- Job: end the turn of a robot's turret just past ±180°. The part swings on a fixed stud, so that a finger under the turret can push it to either side.
- Datum: stud axis and the seat around it. The zero line points at the turret's axis, 455 mm away.
- Stud: Ø42, with 18.4 mm between the seat and its Ø56 head.
- Finger: 117 to 158 mm from the stud, from 8 mm above the seat upward.
- Buffers, Ø50: at ±25° of swing their faces are 90 mm out and 20.6 mm off the part's centreline, and close on it by 7.2° going outward.
- Iron anvils: 120 to 146 mm out, reached at ±30°.
- Switch: Ø12, looking up, 57 mm out and 2 mm below the seat. It must see the part up to about 25° and lose it before 30°.
- Load: 39 kN from the finger at the drive's peak, 190 kN in an overrun.
- Room: 169 mm radius. The robot's counterweight sweeps over the stud, about 25 mm above its head, so the part must stay low there.
- 150 a year, indoors, oily dust.

The finger must push a lever aside, then crush it against an anvil without bending it. The anvil lies right behind the finger, so the lever works mainly in compression there. C45 flat bar, milled and blackened, suits that.

- **Outline:** straight flanks that follow the buffers' 7.2°, so each buffer meets them flat. The tip is 22 wide and 166 from the stud, 8 beyond the finger.
- **Height:** 41. The finger starts 8 above the seat, which leaves 33 of overlap.
- **Hub:** cut down to 18 within a radius of 62, so it fits under the stud's head with 0.4 of play. The head alone would need a radius of only 28; the rest keeps the full height out of the counterweight's way.
- **Bore:** Ø42.2, for 0.2 of running play. About 10.6 of steel is left beside it.
- **Switch:** at 57 out the lever is about 25 to each side of its centreline. The switch's centre is 24 off that line at 25° and 28.5 at 30°, so the edge passes it in between.

CAD program (FreeCAD, mm):

```python
"""J1 stop."""

import FreeCAD as App
import Part
from FreeCAD import Vector

STOP_HEIGHT = 41
STOP_HUB_HEIGHT = 18
STOP_STEP = 124
STOP_PLAY = 0.2
STOP_JOURNAL = 42
STOP_HUB, STOP_TIP = (32, 36, 31), (-166, 11, 4)


def mirrored(points):
    """A half outline closed by its mirror image about the first axis."""
    return points + [(p[0], -p[1], *p[2:]) for p in reversed(points)]


def pad(points, height):
    """Extrudes an outline through corners (x, y, radius) up from the floor."""
    vertices = [Vector(x, y, 0) for x, y, _ in points]
    block = Part.Face(Part.makePolygon(vertices + vertices[:1])).extrude(Vector(0, 0, height))
    for x, y, radius in points:
        middle = Vector(x, y, height / 2)
        block = block.makeFillet(radius, [e for e in block.Edges if (e.CenterOfMass - middle).Length < 1e-3])
    return block


def disc(d, z0, z1):
    return Part.makeCylinder(d / 2, z1 - z0, Vector(0, 0, z0))


STOP_LEVER, STOP_BORE = mirrored([STOP_HUB, STOP_TIP]), STOP_JOURNAL + STOP_PLAY

stop = pad(STOP_LEVER, STOP_HEIGHT)
stop = stop.cut(disc(STOP_STEP, STOP_HUB_HEIGHT, STOP_HEIGHT + 1))
stop = stop.cut(disc(STOP_BORE, -1, STOP_HUB_HEIGHT + 1))

result = stop
Part.show(result)
```
